This part closes the open side of a field robot's gear case and carries both drive motors. Origin: the output shaft's axis on the case's rim; x up, y across.

- Four gear shafts at x = 0, 19.2, 38.4 and 57.6, y = 0. Each ends in a 5 × 16 × 5 ball bearing that you must hold; the output shaft runs on through.
- Two motors on the outside at x = 57.6, y = ±19.2: centring boss 13 mm across and 4 long, M3 threads 12.5 mm above and below the axis. Each arrives with its 11.4 mm pinion fitted.
- Case: screw bosses for 2.9 mm screws at (−6, ±18.5), (25, ±18.5) and (77.5, 0); 4 mm locating holes at (9.5, ±18.5). The motors' screws enter from inside, through a 6.5 mm hole in the case's floor behind each, which also lets a key in.

Stay below x = 90 and within y = ±45. A bearing may see 400 N, and the motors reach 80 °C. One a year.

Gear mesh depends on how accurately the bearings and motors sit relative to each other. So the outline is laser-cut from 6 mm 6061-T6, and then every seat and hole is machined in one set-up. Aluminium keeps its shape beside an 80 °C motor and draws heat from its face.

Each bearing sits in a pocket 5 mm deep, bored 0.006 under 16 mm for a light press. The last millimetre narrows to 11 mm: it stops the outer ring, clears the inner one and lets the output shaft through. At 80 °C the aluminium outgrows the steel ring by 0.011 mm, so the press gives way to 0.005 mm of play. That is too little to upset the mesh, and the bearing stays between this step and the 6 mm shoulder on its shaft. Between pockets 3.2 mm of metal remains.

The motor holes are 13 mm. They centre the bosses, and the 11.4 mm pinions pass through them, so a motor comes off with its pinion. Two 4 mm dowels, pressed in here, place the plate on the case; the five screws only clamp. The outline follows the shafts at 48 mm wide and spreads to 76 mm under the motors.

CAD program (CadQuery, mm):

```python
"""Motor plate."""

import cadquery as cq

SIDES = (-1, 1)
CLEAR_M3 = 3.4
BEARINGS = {"625": (5, 16, 8.5), "686": (6, 13, 8.2), "688": (8, 16, 10.6), "608": (8, 22, 12.5), "6800": (10, 19, 12.9)}  # bore, outside, inner ring
BEARING_W = 5
LEAD_IN = 0.3
GRIP = 0.006
PIN_GRIP = 0.02
MOTOR_MODULE, MOTOR_TEETH, SPUR_TEETH = 0.6, 17, 47
GEAR_MODULE = 0.8
LAY_TEETH = 18
WHEEL_TEETH = 30
GEAR_STEP = GEAR_MODULE * (LAY_TEETH + WHEEL_TEETH) / 2
SHAFT_X = [k * GEAR_STEP for k in (3, 2, 1, 0)]
MOTOR_AT = [(SHAFT_X[0], s * MOTOR_MODULE * (MOTOR_TEETH + SPUR_TEETH) / 2) for s in SIDES]
MOTOR_PLATE_T = 6
CASE_SCREWS = [*((x, y) for x in (-6, 25) for y in (-18.5, 18.5)), (77.5, 0)]
CASE_PEGS = [(9.5, y) for y in (-18.5, 18.5)]
MOTOR_BOSS = 13
MOTOR_HOLES = 25
PEG_D = 4
BEARING_WAY = 11


def motor_screws():
    return [(x + s * MOTOR_HOLES / 2, y) for x, y in MOTOR_AT for s in SIDES]


shafts = [(x, 0) for x in SHAFT_X]
smallest = cq.selectors.RadiusNthSelector(0)

motor_end = (
    cq.Workplane("XY")
    .moveTo(SHAFT_X[0] + 2, 0)
    .rect(46, 76)
    .extrude(MOTOR_PLATE_T)
    .edges("|Z")
    .fillet(12)
)

plate = (
    cq.Workplane("XY")
    .moveTo(SHAFT_X[0] / 2, 0)
    .slot2D(2 * (SHAFT_X[0] / 2 - 4) + 48, 48)
    .extrude(MOTOR_PLATE_T)
    .union(motor_end)
)

# bearing seats, with a chamfer at the mouth
plate = (
    plate.pushPoints(shafts)
    .circle((BEARINGS["625"][1] - GRIP) / 2)
    .cutBlind(BEARING_W)
    .faces("<Z")
    .edges(smallest)
    .chamfer(LEAD_IN + GRIP / 2)
)

# peg holes, with a chamfer at the mouth
plate = (
    plate.pushPoints(CASE_PEGS)
    .circle((PEG_D - PIN_GRIP) / 2)
    .cutThruAll()
    .faces("<Z")
    .edges(smallest)
    .chamfer(LEAD_IN + PIN_GRIP / 2)
)

plate = plate.pushPoints(shafts).circle(BEARING_WAY / 2).cutThruAll()
plate = plate.pushPoints(MOTOR_AT).circle(MOTOR_BOSS / 2).cutThruAll()
plate = plate.pushPoints(CASE_SCREWS + motor_screws()).circle(CLEAR_M3 / 2).cutThruAll()

result = plate
```
